The oil reservoir of a floor jack surrounds its 56 mm hydraulic cylinder, and this part is the reservoir's outer wall. It spans two necks, each 72.8 mm in diameter and 10 mm long, whose shoulders are 150 mm apart. Each neck has a groove with a root diameter of 69.8 mm for an O-ring of 2 mm cord, from 3 to 5.7 mm from the shoulder. The necks are already joined through the cylinder, so this part carries no end load. Parts of the lifting arm swing past on both sides, 79 mm apart. At least 0.18 litre must fit between the necks. Inside, the pressure varies between atmospheric and half of that. The unit is filled from above through an 8 mm hole that a rubber plug closes, 37 mm from the shoulder of one neck, where the arm's pivot leaves room above. It holds mineral oil and stands over wet floors; 4,000 a year.

With almost no pressure and no end load, the wall can be thin. Necks and arm leave little choice: a 73 mm bore squeezes the 2 mm O-rings into a 1.6 mm gap, 20%, and a 1.5 mm wall gives 76 mm outside, 1.5 mm clear of the arm on each side. Round the cylinder, the 130 mm between the necks hold about 0.2 litre.

The length is 149.5 mm, half a millimetre less than the space between the shoulders. The tank therefore can't keep the joint between the necks from closing, and its seals work radially without depending on any tightening.

It is turned from S235 tube. Each end of the bore opens by 1.4 mm on the diameter over 2 mm, because a square edge would cut the O-rings as the tank slides on. The 8 mm filling hole is drilled through one wall, 113 mm from one end. The outside is painted, with the sealing faces masked.

The model, in CadQuery:

```python
"""Tank. z runs along its axis from one end; +x is up when it is fitted."""

import cadquery as cq

TANK_D, TANK_T, TANK_L, FILL_Z, FILL_D = 76, 1.5, 149.5, 113, 8  # the whole hydraulic unit takes 0.26 litre of oil, part of it in the cylinder

inner = TANK_D - 2 * TANK_T
lead_in = (inner + 1.4) / 2  # lead-ins for the O-rings

result = (
    cq.Workplane("XZ")
    .polyline([
        (lead_in, 0),
        (TANK_D / 2, 0),
        (TANK_D / 2, TANK_L),
        (lead_in, TANK_L),
        (inner / 2, TANK_L - 2),
        (inner / 2, 2),
    ])
    .close()
    .revolve(360, (0, 0), (0, 1))
)

fill_hole = cq.Workplane("YZ", origin=(0, 0, FILL_Z)).circle(FILL_D / 2).extrude(TANK_D)
result = result.cut(fill_hole)
```
